- Job: the lid on the shoulder of a laboratory robot arm. It also clamps everything beneath it.
- Datum: the top face of the plastic cap below, and the common axis.
- Light ring: its top edge is at height 14.5, Ø190 outside and Ø184 inside. It is bonded to this part and pressed down by it onto a foam seal.
- Lamp board: its top is at height 1.6, with four 4.3 mm holes at radius 80, at 45° to the axes.
- Screws: four M4 × 12 with sealing heads, through this part, board and cap, into posts that end at −2.5.
- Hands lean on it and it is wiped with a damp cloth. IP54, 0 to 45 °C.
- It is seen from above, so no screw head should stand out.
- Volume: 400 a year.

One moulding in coloured PC-ABS gives the visible skin and the clamping parts together, without paint.

The skin is 2.5 mm thick. It starts at Ø190 on the light ring, slopes in to a rounded edge and rises in a shallow dome to 18 mm above the ring, so water runs off the skin. Some can stay in the screw wells, where the sealing heads keep it out.

The screws have to press on the lamp board, 12.9 mm below the cover's rim. Four tubes therefore reach down from the dome, 13.5 mm across at the foot. Each has a 2.5 mm floor under the screw head. An M4 × 12 then passes floor, board and cap, and 5.4 mm remain in the post.

The heads sink into 8.5 mm wells. High up, where a round well would leave a feather edge in the sloping skin, it opens outward as a slot. Tubes and wells have 1° of draft.

The model, in build123d:

```python
"""Top cover. z = 0 is at the feet of the posts, 67.5 below the datum, the top face of the cap."""

import math
from types import SimpleNamespace as Sizes
from build123d import *

CLEARANCE = {3: 3.4, 4: 4.5, 5: 5.5, 6: 6.6, 8: 9, 12: 13.5}
HEAVY_WALL = 9
SHELL, DRAFT = 2.5, 1  # mouldings
SEAM = 1
CAP_POST = 65  # standoffs under the shoulder cap
BAND_RECESS = 1.5
STRIP_T = 0.8
STRIP_LAP = 3


def coupling(od, bore, m, n, length, turns=True):
    """turns: the socket's mouth is the seam of an axis."""
    depth, at, rim = {5: (16, 10, 7), 4: (14, 9, 6)}[m]
    band, seat = depth + 1, od - 2 * BAND_RECESS
    return Sizes(od=od, bore=bore, m=m, n=n, length=length, depth=depth, at=at, rim=rim, band=band, seat=seat, turns=turns, land=seat - 2 * STRIP_T, band_w=band + SEAM + STRIP_LAP - 0.2 if turns else band - 0.4)


SHOULDER_JOINT = coupling(220, 208, 5, 12, 12)
SHOULDER = Sizes(barrel=[(117, 0), (119, 70), (120, 150), (120, 290)], port=[(110, 0), (110, 148)], port_z=129, socket=SHOULDER_JOINT, blend=9, rim=232,
                 cap=[(120, 0), (116, 25), (109, 50), (102, CAP_POST + SHELL)], screw_r=80, m=4, wall=HEAVY_WALL)
CAP_ANGLES = (45, 135, 225, 315)
WELL_D = {3: 7, 4: 8.5}
RING_TOP = 82
RING_R = 95
COVER_R, COVER_EDGE, COVER_TOP = 80, 96, 100
SCALLOP_Z = 89.5
BOARD_T = 1.6


def corners(outline):
    """The (radius, z) corners of a turned outline of (diameter, z) or (diameter, z, chamfer)."""
    rows = [p for k, p in enumerate(outline) if p[:2] != outline[k - 1][:2]]
    points, out = [(p[0] / 2, p[1]) for p in rows], []
    for k, (row, p) in enumerate(zip(rows, points)):
        if len(row) < 3:
            out.append(p)
            continue
        for q in (points[k - 1], points[(k + 1) % len(points)]):
            share = row[2] / math.dist(p, q)
            out.append((p[0] + (q[0] - p[0]) * share, p[1] + (q[1] - p[1]) * share))
    return out


def half_section(outline):
    with BuildSketch(Plane.XZ) as sketch:
        with BuildLine():
            Polyline(*corners(outline), close=True)
        make_face()
    return sketch.sketch


def turned(outline):
    with BuildPart() as body:
        revolve(half_section(outline), Axis.Z)
    return body.part


def scallops(h, d, z, top):
    """Drafted slots that run outward from the cap's screws."""
    with BuildPart() as slot:
        for level in (z, top):
            with BuildSketch(Plane.XY.offset(level)):
                with Locations((h.screw_r + 15, 0)):
                    SlotCenterToCenter(30, d + 2 * (level - z) * math.tan(math.radians(DRAFT)))
        loft(ruled=True)
    return [slot.part.moved(Rot(0, 0, a)) for a in CAP_ANGLES]


def screw_wells(h, z, opens, top):
    """Each head lies in a round well, which opens outward from the height `opens`, so that no feather edge stands beside it."""
    d = WELL_D[h.m]
    well = turned([(0, z - 1), (CLEARANCE[h.m], z - 1), (CLEARANCE[h.m], z + SHELL), (d, z + SHELL), (d + 2 * (opens - z) * math.tan(math.radians(DRAFT)), opens + 1), (0, opens + 1)])
    slots = scallops(h, well.bounding_box().size.X + 0.4, opens, top + 1)
    return [well.moved(Rot(0, 0, a) * Pos(h.screw_r, 0)).fuse(slot) for a, slot in zip(CAP_ANGLES, slots)]


def cover_dome(inset=0):
    with BuildPart() as dome:
        with BuildSketch(Plane.XZ) as section:
            edge = (COVER_R - 0.45 * inset, COVER_EDGE - inset)
            with BuildLine():
                Polyline((0, COVER_TOP - inset), (0, RING_TOP), (RING_R - 1.4 * inset, RING_TOP), edge)
                TangentArc((0, COVER_TOP - inset), edge, tangent=(1, 0))
            make_face()
            fillet(section.vertices().sort_by_distance((*edge, 0))[0], 6 - inset)
        revolve(axis=Axis.Z)
    return dome.part


def cover_bosses(top):
    """The four tubes through which the cover's screws clamp lamp board and cap."""
    foot, d = SHOULDER.cap[-1][1] + BOARD_T, WELL_D[SHOULDER.m] + 2 * SHELL
    boss = turned([(0, foot), (d, foot), (d + 2 * (top - foot) * math.tan(math.radians(DRAFT)), top), (0, top)])
    return [boss.moved(Rot(0, 0, a) * Pos(-SHOULDER.screw_r, 0)) for a in CAP_ANGLES]


def cover_room():
    with BuildPart() as room:
        add(cover_dome(SHELL))
        add(cover_bosses(COVER_TOP), mode=Mode.SUBTRACT)
        fillet([e for e in room.edges(Select.NEW) if e.bounding_box().min.Z > RING_TOP + 1], 0.6 * SHELL)
    return room.part


def cover_wells():
    return screw_wells(SHOULDER, SHOULDER.cap[-1][1] + BOARD_T, SCALLOP_Z, COVER_TOP)


with BuildPart() as cover:
    add(cover_dome())
    add(cover_room(), mode=Mode.SUBTRACT)
    add(cover_bosses(RING_TOP))
    add(cover_wells(), mode=Mode.SUBTRACT)

result = cover.part
```
